Every gearbox carries a label with its ratio, torque and largest permitted motor, which the fitter must be able to read years later.

- Place: a flat, painted aluminium roof between two walls, with a free area 45 mm wide and 72 mm long.
- The roof is the wall of an oil space, so it may not be drilled.
- Surface up to 90 C, with oil mist, dust and splashes.
- No sharp corners for hands or cleaning rags.
- 6,000 a year, at the lowest cost.

Since the roof can't be drilled, the plate is bonded, and so it has no holes. It measures 56 x 32 mm, which leaves 6.5 mm to the wall on either side for fingers to place it, and enough area for a few lines of text.

I use aluminium 5052-H32 strip, 0.61 mm thick. It doesn't rust in splashes, and it expands with the aluminium underneath, so heating puts little shear into the bond. The plate stays flat, with no bends or raised edges, to bond over its whole back.

The corners are rounded to 3 mm, so they neither scratch nor catch a rag and start to peel. At 6,000 a year one blanking stroke per plate is the cheapest way to cut the outline, and tumbling takes off the burr.

A blank plate would tell the fitter nothing. After tumbling and before bonding, each plate is therefore laser-engraved with the ratio 80 : 1, the torque 170 N m and the largest motor, IEC 80, 0.55 kW at 1400 rpm. Four lines of letters 3.5 mm high fit on the plate. They are cut 0.05 mm deep, which leaves 0.56 mm of metal under them. Plain ink could wash off in the oil. The model shows the blanked outline, and its comment gives the laser's text.

The model, in OpenSCAD:

```openscad
// Rating plate. After tumbling, its top is laser-engraved 0.05 deep, in four lines 3.5 high:
//   Ratio 80 : 1
//   Torque 170 N m
//   Motor max. IEC 80
//   0.55 kW, 1400 rpm

$fn = 96;

plate = [56, 32, 0.61];
plate_corner = 3;

linear_extrude(plate[2])
    offset(r = plate_corner)
        square([plate[0] - 2 * plate_corner, plate[1] - 2 * plate_corner], center = true);
```
